Two panels close the sides of a ventilated indoor transformer case, 4,000 a year in all, and carry its 3 kg lid and the edges of its front and rear covers, on which someone may lean with 100 N. With z from the floor, y from mid-depth and x inward from the base's leg, the panel is screwed to that leg with M6 at y ±186, z 15 and 70 mm; the covers lie on planes at y ±203 mm with M6 screws at x 12.5, z 95, 311 and 527 mm, and their tops pass inside at x 27 mm; the lid rests at z 684.5 mm, with M6 screws through its skirt at y ±188, z 672 mm. Cover and lid screws are driven from outside, and conduits needing 27.8 and 43.7 mm holes may enter near the front or rear, above a deck at z 83.5 mm, while unused entries stay shut.

Punching suits this panel because the turret that cuts the holes also shears the knockouts and presses them back. It is 1.5 mm DC01 steel, bent and powder coated.

- **Flanges.** The front and rear edges fold in to 27 mm from the outer face, which leaves 1.5 mm beside the covers' tops. Each flange has three 8.7 mm holes for clinch nuts, because nobody can reach behind a fitted cover.
- **Ledge.** The top folds in 15 mm to carry the lid. It is 397 mm long and lies 1.5 mm above the flanges, so the bends do not meet at the corners. Two more clinch nuts below it take the lid's screws.
- **Knockouts.** Both sizes lie at y ±151 mm, the lowest rim about 25 mm above the deck. Each slug stands 0.5 mm inward, so 1 mm of its edge still fills the hole and no slit is open.

Front and rear halves are alike, so one part serves both sides.

CAD program (build123d, mm):

```python
"""Side panel. Origin: on the floor, in the middle of the outer face; the flanges point to +x."""

from build123d import *

WIDTH, DEPTH, HEIGHT = 508, 406, 686
PANEL_T = 1.5  # sides, covers and lid; steel sheet is bent at an inside radius of its thickness
SIDE_FLANGE = 27
SIDE_LEDGE = 15  # top flange, on which the lid lies
CASE_THREAD = 6
KNOCKOUTS = ((43.7, 130), (27.8, 180))  # diameter and height: conduit trade sizes 1-1/4 and 3/4 in
KNOCKOUT_Y, KNOCKOUT_STEP = 151, 0.5  # each slug is sheared but for two ties and pressed back to this step, so that its whole rim grips
LID_SCREW_Y, LID_SCREW_Z = 188, 672
COVER_SCREW_X, COVER_SCREW_Z, COVER_SCREW_PITCH = 240, 95, 216
BASE_SCREW_Y, BASE_SCREW_ZS = 186, (15, 70)
CLEAR = {6: 6.6, 8: 9, 10: 11}
CLINCH_HOLE = 8.7
BOTH = (-1, 1)
SIDE_FLANGE_H, SIDE_LEDGE_L = HEIGHT - 3 * PANEL_T, DEPTH - 6 * PANEL_T
COVER_SCREW_ZS = [COVER_SCREW_Z + row * COVER_SCREW_PITCH for row in range(3)]
FLANGE_SCREW_X = WIDTH / 2 - COVER_SCREW_X


def bent_section(middle, thick, inside=None):
    """Section of sheet or wire that follows the corners of its middle line."""
    with BuildSketch() as section:
        with BuildLine():
            FilletPolyline(*middle, radius=(inside or thick) + thick / 2)
        trace(line_width=thick)
    return section.sketch


def side_lines():
    """In plan: flange, wall, flange. Upward: wall, ledge."""
    wall, edge, ledge = PANEL_T / 2, (DEPTH - PANEL_T) / 2, HEIGHT - 1.5 * PANEL_T
    return ([(SIDE_FLANGE, edge), (wall, edge), (wall, -edge), (SIDE_FLANGE, -edge)],
            [(wall, 0), (wall, ledge), (SIDE_LEDGE, ledge)])


flanges, ledge = side_lines()
with BuildPart() as side:
    with BuildSketch():
        add(bent_section(flanges, PANEL_T))
    extrude(amount=SIDE_FLANGE_H, dir=(0, 0, 1))
    with BuildSketch(Plane.XZ):
        add(bent_section(ledge, PANEL_T))
    extrude(amount=SIDE_LEDGE_L / 2, both=True)
    with BuildSketch(Plane.XZ):  # nuts for the covers
        with Locations(*[(FLANGE_SCREW_X, z) for z in COVER_SCREW_ZS]):
            Circle(CLINCH_HOLE / 2)
    extrude(amount=DEPTH / 2, both=True, mode=Mode.SUBTRACT)
    with BuildSketch(Plane.YZ):  # nuts for the lid, screws through the base
        with Locations(*[(end * LID_SCREW_Y, LID_SCREW_Z) for end in BOTH]):
            Circle(CLINCH_HOLE / 2)
        with Locations(*[(end * BASE_SCREW_Y, z) for end in BOTH for z in BASE_SCREW_ZS]):
            Circle(CLEAR[CASE_THREAD] / 2)
    extrude(amount=PANEL_T, mode=Mode.SUBTRACT)
    with BuildSketch(Plane.YZ) as slugs:  # knockouts, which are struck from outside
        for d, z in KNOCKOUTS:
            with Locations((-KNOCKOUT_Y, z), (KNOCKOUT_Y, z)):
                Circle(d / 2)
    extrude(amount=PANEL_T + KNOCKOUT_STEP)
    extrude(slugs.sketch, amount=KNOCKOUT_STEP, mode=Mode.SUBTRACT)

result = side.part
```
